A memory card port on top of an underwater vehicle needs a lid that wet, gloved fingers can open without tools and that holds out 1.5 MPa. It goes on a neck with an M20 x 1 thread, which runs from 2.6 to 7.5 mm above a flat flange of 27 mm diameter. An O-ring of 22 x 1.5 mm lies on that flange round a step 21.8 mm across and 1 mm high, and a rubber stopper of 17.6 mm diameter reaches 10.9 mm above it. A neighbouring plug, up to 19 mm across, has its centre 30 mm away. Plan for 1,500 a year in salt water.

Turned 6061 gives thread, seal recess and grip in one chucking, and anodising protects it from salt.

The recess for the O-ring is 1.2 mm deep, so the 1.5 mm cord is squeezed by a fifth when the rim meets the flange. From there metal carries the load: at most π × 12.9² × 1.5 = 784 N on about 50 mm² of rim, or 16 MPa. Deeper water can't crush the ring further.

The roof is 2.2 mm thick over a 20.4 mm bore. Even with a free edge it sees 1.24 × 1.5 × (10.2/2.2)² = 40 MPa. Its inner face lies 10.9 mm above the flange, so it just meets the stopper.

The outside is 28 mm across, which leaves more than 6 mm to the neighbouring plug. A straight knurl covers 12 mm of its height for gloved fingers.

CAD program (CadQuery, mm):

```python
"""Card cap, roof up. Z = 0 lies 2.5 mm below the flange that its rim meets."""

from math import pi
import cadquery as cq

CARD_D = 20
CARD_SEAT_R = (10.9, 12.9)
CARD_SEAT_DEPTH = 1.2
CARD_FLANGE = 2.5
CARD_ROOF = 13.4

KNURL_PITCH, KNURL_DEPTH = 1.2, 0.25
CARD_R = CARD_D / 2
radius, low, high = 14, CARD_FLANGE + 0.4, 15

# Half the section of a turned piece.
profile = [
    (13.6, CARD_FLANGE),
    (radius, low),
    (radius, high),
    (13.4, 15.6),
    (0, 15.6),
    (0, CARD_ROOF),
    (CARD_R + 0.2, CARD_ROOF),
    (CARD_R + 0.2, 10.4),
    (CARD_R, 10.4),
    (CARD_R, CARD_FLANGE + CARD_SEAT_DEPTH),
    (CARD_SEAT_R[1], CARD_FLANGE + CARD_SEAT_DEPTH),
    (CARD_SEAT_R[1], CARD_FLANGE),
]
piece = cq.Workplane("XZ").polyline(profile).close().revolve(360, (0, 0), (0, 1))

knurl = (
    cq.Workplane("XY")
    .workplane(offset=low - 0.5)
    .polarArray(radius, 0, 360, round(2 * pi * radius / KNURL_PITCH))
    .polygon(4, 2 * KNURL_DEPTH)
    .extrude(high - low + 1)
)

result = piece.cut(knurl)
```
